We need the tube that leads gas into a vacuum gauge head and holds its dust filter in place. Take the port's sealing face as zero. The tube's open tip must stand 15 to 25 mm out in front, after passing a centring ring with a 10 mm bore. Behind the face, the aluminium body has a recess 2.5 mm deep, then an M9 x 0.75 thread down to 12 mm. The filter, a bronze disc 8 x 2 mm, rests on a seat at 13.5 mm, so the tube has to press on it at 11.5 mm. Beyond it the measuring bore is 6 mm.

Users remove the tube from the port side to change the filter, and refit it at 1 N m. The thread runs dry and sits in vacuum, so it may not trap gas. 2,000 a year.

A dry thread that is undone for service would gall if both sides were aluminium, so the tube is stainless 304. It is round outside and turned on the bar.

The outside is 9.5 mm, which clears the centring ring by 0.25 mm a side, and the tip stands 20 mm out. The 6.2 mm bore is no narrower than the measuring bore. Only the tip can be reached in service, so a hexagon for a 6 mm key is broached 4 mm deep there. It cuts only its corners into the bore and leaves the passage open.

The tube is 31.5 mm long, so its end meets the filter at 11.5 mm. Its shoulder stops 0.3 mm short of the recess floor. This makes the filter take the clamping force and leaves the thread open at that end. A 7.9 mm relief behind the thread lets the tool run out, and a 1 mm nose of the same diameter leads in.

The model, in build123d:

```python
"""Inlet tube, from its open tip at Z = 0 up into the body; the port's sealing face is at Z = TUBE_REACH."""

from build123d import *

LINE_R, LINE_DEPTH = 1, 0.1  # a fine turned line round the tube
RECESS_DEPTH = 2.5
TUBE_D, TUBE_REACH, TUBE_TIP, TUBE_LINE = 9.5, 20, 0.5, 12.5
TUBE_BORE, TUBE_KEY, TUBE_KEY_DEPTH = 6.2, 6.05, 4  # socket for a 6 mm key (ISO 2936)
STUB_D = 9
STUB_L = 9
STUB_CORE, STUB_RELIEF, STUB_NOSE = 7.9, 2, 1
VENT = 0.3  # the shoulder stands off the body, so the thread is open at both ends
TUBE_SHOULDER = TUBE_REACH + RECESS_DEPTH - VENT
TUBE_L = TUBE_REACH + RECESS_DEPTH + STUB_L


def half_section(*corners):
    """The face to revolve about Z, from (diameter, height) corners."""
    with BuildSketch(Plane.XZ) as section:
        Polygon(*[(d / 2, z) for d, z in corners], align=None)
    return section.sketch


def rims(builder, *places):
    """The circular edges at the given (diameter, height) places."""
    return [e for e in builder.edges().filter_by(GeomType.CIRCLE)
            if any(abs(2 * e.radius - d) + abs(e.arc_center.Z - z) < 0.001 for d, z in places)]


start, end, flank = TUBE_SHOULDER + STUB_RELIEF, TUBE_L - STUB_NOSE, (STUB_D - STUB_CORE) / 2
with BuildPart() as tube:
    revolve(half_section(
        (TUBE_BORE, 0), (TUBE_D, 0), (TUBE_D, TUBE_SHOULDER), (STUB_CORE, TUBE_SHOULDER), (STUB_CORE, start),
        (STUB_D, start), (STUB_D, end - flank), (STUB_CORE, end), (STUB_CORE, TUBE_L), (TUBE_BORE, TUBE_L)), Axis.Z)
    chamfer(rims(tube, (TUBE_D, 0)), TUBE_TIP)
    with Locations((0, 0, TUBE_LINE)):
        Torus(TUBE_D / 2 + LINE_R - LINE_DEPTH, LINE_R, mode=Mode.SUBTRACT)
    with BuildSketch():
        RegularPolygon(TUBE_KEY / 2, 6, major_radius=False)
    extrude(amount=TUBE_KEY_DEPTH, mode=Mode.SUBTRACT)

result = tube.part
```
